- Keeps a U-cup seal on the piston of a single-acting hydraulic cylinder. The seal's groove is open at the oil end, so that the seal can be slipped on unstretched.
- Datum: the end face of the piston's cast-iron nose. The nose is 27.07 mm across and 5 mm long, up to a shoulder. Behind the shoulder lies the seal's 30 mm seat.
- The seal measures 40 x 30 x 6.4 mm. Its lips face this part and begin 0.3 mm behind the shoulder.
- The cylinder's bore is 40 mm. With the rod fully in, the cylinder's floor is 1 mm from the datum.
- Oil at up to 16 MPa must reach the lips freely. The part itself sees only the seal's drag.
- It must never come loose in the oil. 400 a year.

A ring pressed on the nose has no screw or clip that could come adrift in the oil. It is 5 mm thick, flush with the nose, and so keeps the 1 mm to the cylinder's floor.

The outside is 38 mm. That overlaps most of the seal's 40 mm, yet leaves a 1 mm gap all round for oil to reach the lips.

The bore is 27.00 mm on a 27.07 mm nose. This stretches the ring's bore by about 0.18 % once the iron has given its share. S355 yields at 355 / 210,000 = 0.17 %, so it would lose some of its grip; 42CrMo4 stays elastic. The ring is turned, and the bore is chamfered at the end that goes on first.

The part in build123d (millimetres):

```python
"""Seal retainer."""

from build123d import *

SEAL_Z = (5, 12)
RETAINER_D = 38
RETAINER_BORE = 27


def outline(points, plane=Plane.XY):
    """A polygon; a corner with a third number is rounded to that radius."""
    with BuildSketch(plane) as sketch:
        with BuildLine():
            Polyline([p[:2] for p in points], close=True)
        make_face()
        for p in points:
            if len(p) > 2:
                fillet(sketch.vertices().sort_by_distance((*p[:2], 0))[0], p[2])
    return sketch.sketch


def turned(profile):
    """A piece of the lathe, from its (diameter, z) corners."""
    with BuildPart() as piece:
        revolve(outline([(d / 2, z) for d, z in profile], Plane.XZ), Axis.Z)
    return piece.part


end = SEAL_Z[0]

result = turned([(RETAINER_BORE, 0), (RETAINER_D, 0), (RETAINER_D, end - 0.5), (RETAINER_D - 1, end), (RETAINER_BORE + 1, end), (RETAINER_BORE, end - 0.5)])
```
